- Forms front, floor and rear of the electrics housing on a tracked slope mower, and ties the frame's two side walls together.
- Datum: middle of the housing, outer front face y 0, underside z 0. All in mm.
- Side walls: inner faces at x ±306, ending at y 0 above z 50, top at z 128. End plates close the housing at x ±280.
- Cross tube 30 x 30 between the side walls, welded under the floor at y 0 to 30; drains and nuts stay clear of it.
- Lid: its seal wants edges at z 194 in front, and at z 116.5 at y 160. Two M6 clinch nuts at x ±200, z 98 in the rear.
- Front: M32 glands at (±240, 98) and (±253, 153); controllers with M4 screws at x ±155, z 30 and 166.
- Floor: battery strap, M6 at (±201, 47); circuit board on six standoffs, x 0 and ±76, y 95 and 149; five electrical units with two M4 screws each, at (-235, 40/140), (107/173, 122), (229, 40/98), (198/242, 138) and (-203/-91, 125).
- Carries 12 kg of batteries. Side load between the walls: 750 N.
- Rain and hose water. 300 a year.

The housing has to hold electrics and also keep two side walls square. One strip of 2 mm S235, laser-cut and folded twice, gives front, floor and rear without a seam along the bottom. All holes are cut in the flat, so they keep their places to each other.

The strip is 560 wide, to suit the end plates. Only the front wall is wider. Its wings reach x ±306, where they are welded to the side walls. Above the walls' top they slope in to x ±280 at z 168, as haunches. The wall then works as a plate in its own plane: 750 N over its 2 mm thickness and 118 mm of wing height is about 3 MPa.

Front and rear edges end at z 194 and 116.5, where the lid's seal meets them. Four 6 mm holes near the ends of the floor drain any water that gets in. The gland holes are 32.3 for M32. The part is welded in and powder coated.

The part in CadQuery (millimetres):

```python
"""Box. Front wall, floor and rear wall in one; the front wall's wings reach out to the side walls.
The origin is the mower's: the brief's datum lies at y 330, z 232."""

import cadquery as cq

SIDES = (1, -1)
CLEAR = {3: 3.4, 4: 4.5, 5: 5.5, 6: 6.6, 8: 9, 10: 11}  # clearance holes, ISO 273
THIN = 2
CLINCH_HOLE = 8.75
WALL_T = 4
WALL_X = 310
WALL_TOP = 360
WALL_IN = WALL_X - WALL_T
HAUNCH_Z = 400
COVER_TOP = 428
BOX_X, BOX_FRONT, BOX_REAR, BOX_FLOOR = 280, 330, 490, 232
LID_TOP = COVER_TOP + THIN
LID_SCREW = (200, 330)
SEAL_GAP = 2
BOX_TOP = LID_TOP - THIN - SEAL_GAP
BOX_REAR_TOP = 348.5
DRAINS = [(268, 370), (268, 476)]
DRIVER_GLAND_AT = (240, 330)
GLAND_AT = (253, 385)
GLAND_HOLE = 32.3
BATTERY_AT = (90.9, 377)
STRAP_Y = BATTERY_AT[1]
STRAP_BOLT = 201
DRIVER_AT = (155, 330)
DRIVER_EARS = 68
BOARD_AT = (0, 452)
BOARD_HOLES = [(x, y) for x in (-76, 0, 76) for y in (-27, 27)]
FLOOR_UNITS = {"Distribution block": ((-235, 420), (0, 50)), "Contactor": ((140, 452), (33, 0)), "Main breaker": ((229, 399), (0, 29)), "Control breaker": ((220, 468), (22, 0)),
               "Fuse box": ((-147, 455), (56, 0))}  # middle, screw


def mirrored(spots):
    return [(s * u, v) for s in SIDES for u, v in spots]


FLOOR_SCREWS = [(x + k * dx, y + k * dy) for (x, y), (dx, dy) in FLOOR_UNITS.values() for k in SIDES]
BOARD_SCREWS = [(BOARD_AT[0] + x, BOARD_AT[1] + y) for x, y in BOARD_HOLES]
DRIVER_SCREWS = mirrored([(DRIVER_AT[0], DRIVER_AT[1] + k * DRIVER_EARS) for k in SIDES])
BOX_GLANDS = mirrored([DRIVER_GLAND_AT, GLAND_AT])

front = cq.Workplane("XZ", origin=(0, BOX_FRONT, 0))
floor = cq.Workplane("XY", origin=(0, 0, BOX_FLOOR))
rear = cq.Workplane("XZ", origin=(0, BOX_REAR, 0))

# the bent sheet: inside radius THIN, outside radius 2 * THIN
inner_bends = cq.selectors.BoxSelector(
    (-1, BOX_FRONT + THIN / 2, BOX_FLOOR + THIN / 2),
    (1, BOX_REAR - THIN / 2, BOX_FLOOR + 3 * THIN / 2),
)
box = (
    cq.Workplane("YZ")
    .polyline([
        (BOX_FRONT, BOX_TOP), (BOX_FRONT, BOX_FLOOR), (BOX_REAR, BOX_FLOOR), (BOX_REAR, BOX_REAR_TOP),
        (BOX_REAR - THIN, BOX_REAR_TOP), (BOX_REAR - THIN, BOX_FLOOR + THIN),
        (BOX_FRONT + THIN, BOX_FLOOR + THIN), (BOX_FRONT + THIN, BOX_TOP),
    ])
    .close()
    .extrude(BOX_X, both=True)
    .edges(inner_bends).fillet(THIN)
    .edges("|X and <Z").fillet(2 * THIN)
)

# the front wall's wings
wings = (
    front
    .polyline([
        (WALL_IN, BOX_FLOOR + 10), (WALL_IN, WALL_TOP), (BOX_X, HAUNCH_Z),
        (-BOX_X, HAUNCH_Z), (-WALL_IN, WALL_TOP), (-WALL_IN, BOX_FLOOR + 10),
    ])
    .close()
    .extrude(-THIN)
)
box = box.union(wings)

for spots, d in ((BOX_GLANDS, GLAND_HOLE), (DRIVER_SCREWS, CLEAR[4])):
    box = box.cut(front.pushPoints(spots).circle(d / 2).extrude(-THIN))
for spots, d in ((FLOOR_SCREWS, CLEAR[4]), (BOARD_SCREWS, 4.2), (mirrored([(STRAP_BOLT, STRAP_Y)]), CLEAR[6]), (mirrored(DRAINS), 6)):
    box = box.cut(floor.pushPoints(spots).circle(d / 2).extrude(THIN))
box = box.cut(rear.pushPoints(mirrored([LID_SCREW])).circle(CLINCH_HOLE / 2).extrude(THIN))

result = box
```
